Design the shelf that carries the hopper of a mite-spreading robot in front of its upright 40 mm square aluminium tube. Taking the hopper's axis and the shelf's top face as datum, the tube's front face is 124 mm behind. The hopper is a 160 mm tube with a 154 mm bore, and a 152.6 mm round metering floor must sit in the shelf, its rim level with the underside and 5.4 mm proud of the top face, on a 164 mm square funnel piece clamped below. Four M4 screws at ±66.5 mm in both directions pass through hopper brackets, shelf and funnel piece. Two chutes start underneath, their highest edges 50 mm down and 98 mm to each side. The full load is about 40 N, in humid air.

The shelf is a cantilever: 40 N at 124 mm puts 5 N m into the joint with the tube. It is laser cut from 4 mm 5052, which folds and welds well, and needs no tooling beyond the brake.

A 154 mm hole lets the floor in with 0.7 mm all round, but leaves only 33 mm of sheet at each side of a 220 mm wide deck. Skirts folded 40 mm down stiffen those two strips, and end above the chutes. They also leave 212 mm between them, ample for the funnel piece.

At the back an apron folds 78 mm down and is welded to the tube. The fold's outer radius takes 9 mm of that depth, and over the 69 mm that lie flat on the tube the 5 N m becomes a pair of forces of only 72 N. The apron tapers toward its foot, since only its middle meets the tube. The skirts' front lower corners are rounded to 18 mm.

The part in CadQuery (millimetres):

```python
"""Platform. Origin on the top face, on the hopper's axis. The apron is welded to the carrier."""

import cadquery as cq

CLEAR = {3: 3.4, 4: 4.5, 5: 5.5, 6: 6.6, 8: 9}  # clearance holes
CARRIER = 40
DECK_T = 4
DECK_BEND = 5
DECK_WIDTH, DECK_FRONT, DECK_SKIRT, DECK_APRON = 220, 101, 40, 78
HOPPER_Y = -144
HOPPER_D = 160
HOPPER_WALL = 3
HOPPER_BORE = HOPPER_D - 2 * HOPPER_WALL
BRACKET_BOLT = 14


def block(x0, x1, y0, y1, z0, z1):
    return cq.Workplane("XY", origin=(x0, y0, z0)).box(x1 - x0, y1 - y0, z1 - z0, centered=False)


half, back = DECK_WIDTH / 2, -HOPPER_Y - CARRIER / 2
knee = DECK_T + DECK_BEND + 1

# deck with its side skirts
deck_end = back - knee - 2
inside = (
    block(DECK_T - half, half - DECK_T, -DECK_FRONT, deck_end, -DECK_SKIRT, -DECK_T)
    .edges("|Y and >Z").fillet(DECK_BEND)
)
platform = (
    block(-half, half, -DECK_FRONT, deck_end, -DECK_SKIRT, 0)
    .edges("|X and <Y and <Z").fillet(18)
    .edges("|Y and >Z").fillet(DECK_BEND + DECK_T)
    .cut(inside)
)
for x in (-half, half - DECK_T):
    platform = platform.union(block(x, x + DECK_T, back - 20, back - 1, -DECK_SKIRT, -knee - 2))

# apron, bent down at the back
apron = half - knee - 2
inside = (
    block(-apron, apron, 0, back - DECK_T, -DECK_APRON, -DECK_T)
    .edges("|X and >Y and >Z").fillet(DECK_BEND)
)
sheet = (
    block(-apron, apron, 0, back, -DECK_APRON, 0)
    .edges("|X and >Y and >Z").fillet(DECK_BEND + DECK_T)
    .cut(inside)
)
for s in (-1, 1):
    slope = [(s * (apron + 1), -DECK_SKIRT), (s * 26, -DECK_APRON), (s * (apron + 1), -DECK_APRON)]
    sheet = sheet.cut(cq.Workplane("XZ", origin=(0, back, 0)).polyline(slope).close().extrude(DECK_T))
platform = platform.union(sheet)

# hopper bore and bracket bolts
result = (
    platform.copyWorkplane(cq.Workplane("XY"))
    .pushPoints([(0, 0)])
    .hole(HOPPER_BORE)
    .polarArray(HOPPER_D / 2 + BRACKET_BOLT, 45, 360, 4)
    .hole(CLEAR[4])
)
```
